Between the two windings of an isolating transformer, something must keep 400 V supply and 230 V control circuit apart through a 4 kV test. The inner winding reaches 36.2 mm sideways and 46.5 mm forward from the coil's axis, with ends that bulge by 3 mm and 11 mm corners; the outer one is wound straight onto this part. Both lie between flanges 69.6 mm apart, and their wire stops 6 mm short of each flange, where tape fills the room. The surface path from one winding to the other must be at least 12.6 mm, in cabinet air that may be damp and dusty. The yearly need is 8,000.

The weak place is the edge, where a current could creep round from one winding to the other. If the barrier ended level with the wire, the tape margins would add nothing, so it runs the full 69.6 mm from flange to flange. The path is then 6 mm along one face, across the edge, and 6 mm back along the other. The edge must supply the missing 0.6 mm, and that sets the thickness.

I wind it from polyester film on the same machine as the coil. Several thin turns make up the 0.6 mm, so a pinhole in one is covered by the next. Across the thickness, 4 kV means only 6.7 kV/mm, which is little for this film. The film follows the inner winding's bulges and corners by itself and gives the outer winding an even bed.

The model, in FreeCAD:

```python
"""Barrier."""

import math

import FreeCAD as App
import Part
from FreeCAD import Vector

BOBBIN_H = 74
FLANGE_T = 2.2
SECONDARY = (36.2, 46.5, 3, 11)  # innermost, as a primary wound outside draws less inrush
BARRIER_T = 0.6
COIL_H = BOBBIN_H - 2 * FLANGE_T


def bulged(x, y, bulge, radius, grow=0):
    """Outline of a winding: flat in the windows, bulging outside them."""
    bulge_r = (x**2 + bulge**2) / (2 * bulge)
    bulge_centre = Vector(0, y - bulge_r, 0)
    # centre of the corner fillet, tangent to the flat and to the bulge
    corner_x = x - radius
    corner_y = bulge_centre.y + math.sqrt((bulge_r - radius) ** 2 - corner_x**2)
    corner = Vector(corner_x, corner_y, 0)

    to_bulge = (corner - bulge_centre).normalize()
    to_middle = (to_bulge + Vector(1, 0, 0)).normalize()
    start = corner + to_bulge * (radius + grow)
    middle = corner + to_middle * (radius + grow)
    flat_x = x + grow

    edges = []
    for side in (1, -1):
        p1 = Vector(side * start.x, side * start.y, 0)
        p2 = Vector(-side * start.x, side * start.y, 0)
        p3 = Vector(-side * flat_x, side * corner_y, 0)
        p4 = Vector(-side * flat_x, -side * corner_y, 0)
        p5 = Vector(-side * start.x, -side * start.y, 0)
        edges += [
            Part.Arc(p1, Vector(0, side * (y + grow), 0), p2).toShape(),
            Part.Arc(p2, Vector(-side * middle.x, side * middle.y, 0), p3).toShape(),
            Part.LineSegment(p3, p4).toShape(),
            Part.Arc(p4, Vector(-side * middle.x, -side * middle.y, 0), p5).toShape(),
        ]
    return Part.Face(Part.Wire(edges))


outside = bulged(*SECONDARY, BARRIER_T)
inside = bulged(*SECONDARY)
height = COIL_H

ring = outside.extrude(Vector(0, 0, height)).cut(inside.extrude(Vector(0, 0, height)))

result = ring.translated(Vector(0, 0, -height / 2))
Part.show(result)
```
